- Covers an inspection window under a housing in which a shaft coupling turns. It keeps hands out and mud off, and comes away for service.
- Housing: tube of 286 mm outer radius, 15 mm wall, which can be tapped.
- Window: 148 mm along the tube and 27.6° round it.
- Room: stiffening ribs begin 23.5° to each side of the window's middle. Along the tube, 247 mm are free between a band and a flange.
- No pressure inside. Expect knocks from tools and stones.
- Needed: 8 a year.

Laser-cut mild steel, rolled to the tube's own radius, sits flat on the housing without a frame. I make it 220 mm long and 42° wide. That laps the window by 36 mm on every side and leaves 2.5° to each rib.

Four M12 bolts hold it, 18 mm from the edges, which is the middle of the lap. Their holes are 13.5 mm and are drilled after rolling, so they stay round and point at the tube's axis.

The plate is 12 mm thick, stiff enough to take knocks without a rib. An M12 × 25 bolt then leaves 13 mm in the 15 mm wall: a full diameter of thread, with nothing sticking out towards the coupling.

The part in build123d (millimetres):

```python
"""Coupling cover. The tube's axis is z, from one end of the cover; x points out through the window's middle, which is downward on the machine."""

import math
from build123d import *

GAP = 0.1  # play between the tube and the cover's inner face
CLEAR = {3: 3.4, 5: 5.5, 12: 13.5, 16: 17.5, 20: 22, 24: 26, 30: 33}  # clearance holes
NECK_R = 286
COVER_T = 12
COVER_BOLT = 18
COUPLING_COVER = (220, 42)


def sector(inner, outer, angle):
    with BuildSketch() as face:
        with BuildLine():
            near, far = (CenterArc((0, 0), r, -angle / 2, angle) for r in (inner, outer))
            Line(near @ 0, far @ 0)
            Line(near @ 1, far @ 1)
        make_face()
    return face.sketch


def rolled(inner, thickness, width, angle):
    with BuildPart() as shell:
        extrude(sector(inner, inner + thickness, angle), amount=width)
    return shell.part


def cover_bolts(r, length, angle):
    """Where a cover's four bolts stand on a shell of that radius, their z pointing outward."""
    turn = angle / 2 - math.degrees(COVER_BOLT / r)
    return [Rot(0, 0, way * turn) * Pos(r, 0, z) * Rot(0, 90, 0) for way in (-1, 1) for z in (COVER_BOLT, length - COVER_BOLT)]


def cover(r, length, angle):
    with BuildPart() as plate:
        add(rolled(r + GAP, COVER_T, length, angle))
        with Locations(*cover_bolts(r, length, angle)):
            Cylinder(CLEAR[12] / 2, 4 * COVER_T, mode=Mode.SUBTRACT)
    return plate.part


result = cover(NECK_R, *COUPLING_COVER)
```
